Please design the middle shaft of a two-stage spur reduction in a motor-driven valve actuator. All heights are from the floor of the gear chamber.

A bush with a 6.04 mm bore, 10 mm long, is sunk flush in the floor and is the only bearing. The motor's flat face closes the chamber at 16 mm. The shaft is driven through a wheel 4.5 mm thick that lies from 10.3 to 14.8 mm. Its bore is 6 mm with a flat 2.3 mm from the centre, and it must never work loose. The shaft drives a 60-tooth wheel of module 0.5, 20° pressure angle, which lies from 4.2 to 8.7 mm with its axis 19.25 mm away.

It carries 0.6 Nm at about 400 rpm, and the motor's pinion pushes the driving wheel with 43 N. It is greased, at -30 to 70 °C. Yearly need: 3,000.

Teeth, journal and wheel seat are one piece of 42CrMo4. The spacing asks for 2 × 19.25/0.5 − 60 = 17 teeth. They run for 9.9 mm, so the driven wheel stays in full mesh, and their end face is the shoulder for the driving wheel.

The wheel's seat is 6.03 mm across, a 0.03 mm press fit, with a milled flat for the torque and a tapered tip to start it. The journal is 6 mm across and 10 mm long. Both are thinner than the 7.25 mm tooth root, so the hob runs out over them.

No clip is needed: the piece is 15.2 mm long above its journal, and floats 0.8 mm between the floor and the motor's face.

The tooth forces bend the journal at the bush's mouth with at most 150 N × 6.5 mm + 43 N × 12.6 mm = 1.5 Nm, about 70 MPa. The pinion is nitrided against wear, then journal and seat are ground.

The model, in CadQuery:

```python
"""Idler pinion. z = 0 is the teeth's end at the journal, 0.4 mm above the chamber's floor in mid-float; z points to the motor.

MOTOR_SEAT, CHAMBER_FLOOR and FAST_Y (the driving wheel's inner face) are counted from the actuator's axis, negative toward the motor.
"""

from math import acos, cos, degrees, pi, radians, sin, tan
import cadquery as cq

TIGHT = 0.03
MOTOR_SEAT = -70
CHAMBER_FLOOR = -54
SPUR_M = 0.5
PINION_N = 17
SPUR_BORE = 6
SPUR_FLAT = 2.3
IDLER_BUSH = 10
BACKLASH = 0.08  # of the module
FAST_Y = -64.3


def polar(r, angle):
    return r * cos(radians(angle)), r * sin(radians(angle))


def shaft(profile):
    """Revolves (r, z) points about the z axis, closed along the axis."""
    points = [(0, profile[0][1]), *profile, (0, profile[-1][1])]
    return cq.Workplane("XZ").polyline(points).close().revolve(360, (0, 0, 0), (0, 1, 0))


def teeth(module, count):
    """A 20 degree involute outline with a tooth on +x."""
    pitch, lash = module * count / 2, BACKLASH * module
    base = pitch * cos(radians(20))
    root, tip = pitch - 1.25 * module, pitch + module
    roll = lambda r: degrees(tan(a := acos(min(base / r, 1))) - a)
    half = lambda r: degrees((pi * module / 2 - lash) / 2 / pitch) + roll(pitch) - roll(r)
    step = 360 / count
    middle = (2 * base + tip) / 3
    outline = cq.Workplane("XY").moveTo(*polar(root, -half(base)))
    for at in (k * step for k in range(count)):
        outline = (
            outline.lineTo(*polar(base, at - half(base)))
            .threePointArc(polar(middle, at - half(middle)), polar(tip, at - half(tip)))
            .threePointArc(polar(tip, at), polar(tip, at + half(tip)))
            .threePointArc(polar(middle, at + half(middle)), polar(base, at + half(base)))
            .lineTo(*polar(root, at + half(base)))
            .threePointArc(polar(root, at + step / 2), polar(root, at + step - half(base)))
        )
    return outline.close()


def drive_flat(start, end):
    """What is milled off a shaft for the flat by which a spur wheel turns it."""
    return cq.Workplane("XY").box(2, SPUR_BORE, abs(end - start)).translate((SPUR_FLAT + 1, 0, (start + end) / 2))


IDLER_W, IDLER_L = CHAMBER_FLOOR - 0.4 - FAST_Y, CHAMBER_FLOOR - MOTOR_SEAT - 0.8
IDLER_JOURNAL = [(SPUR_BORE / 2 - 0.5, -IDLER_BUSH), (SPUR_BORE / 2, 0.5 - IDLER_BUSH), (SPUR_BORE / 2, 0)]
IDLER_SEAT = [(SPUR_BORE / 2 - 0.3, IDLER_L), ((SPUR_BORE + TIGHT) / 2, IDLER_L - 0.6), ((SPUR_BORE + TIGHT) / 2, IDLER_W)]

result = (
    teeth(SPUR_M, PINION_N)
    .extrude(IDLER_W)
    .union(shaft(IDLER_JOURNAL))
    .union(shaft(IDLER_SEAT))
    .cut(drive_flat(IDLER_W, IDLER_L))
)
```
